A vacuum capacitor of up to 2 kg needs a lower terminal that also bolts it to a flat plate and carries 70 A rms at 13.56 MHz. Measured from the mounting face, six M4 screws come up from below on a 62 mm circle, and the underside of the capacitor's body is 14 mm above. In the centre the flange takes a copper tube of 36 mm outside diameter, which stands on its upper face and has a spigot of 32.9 mm diameter and 1.6 mm length. The joint is brazed at 850 °C; 1,500 are needed a year.

The flange must conduct well and hold M4 threads, though the brazing heat softens copper. A plate thick enough for the threads would need 4 mm of copper all over. I stamp it from 2.28 mm oxygen-free copper sheet and draw a collar at each hole. The collars rise 1.8 mm, so the thread is 4.1 mm long, about one diameter.

They stand on the upper side, which leaves the mounting face flat for contact. Their tops are at 4.1 mm, far below the body at 14 mm, so there is room for screw ends. Each collar is 6.3 mm across, and a flange of 73 mm leaves 2.4 mm between collar and edge. The 33 mm centre hole gives the spigot 0.1 mm for the braze. One progressive die pierces, draws, taps and blanks the piece.

The model, in CadQuery:

```python
"""Foot flange. Lower terminal, with six drawn and tapped collars."""

import cadquery as cq

MOUNT_N = 6
MOUNT_M = 4
FOOT_PCD = 62
FOOT_D = 73
COLLAR_H = 1.8
FOOT_T = 2.28  # the stock sheet over 2 whose collars hold one diameter of thread
FOOT_BORE = 33


def rims(part, z, diameter):
    """The circular edges of that diameter at height z."""
    return part.edges("%CIRCLE").filter(
        lambda e: abs(e.Center().z - z) < 0.001 and abs(2 * e.radius() - diameter) < 0.001
    )


result = (
    cq.Workplane("XY")
    .circle(FOOT_D / 2)
    .circle(FOOT_BORE / 2)
    .extrude(FOOT_T)
    .polarArray(FOOT_PCD / 2, 0, 360, MOUNT_N)
    .circle((MOUNT_M + FOOT_T) / 2)
    .extrude(FOOT_T + COLLAR_H)
    .polarArray(FOOT_PCD / 2, 0, 360, MOUNT_N)
    .circle(MOUNT_M / 2)
    .cutThruAll()
)
result = rims(result, FOOT_T, MOUNT_M + FOOT_T).fillet(0.9)
result = rims(result, FOOT_T + COLLAR_H, MOUNT_M + FOOT_T).fillet(0.4)
```
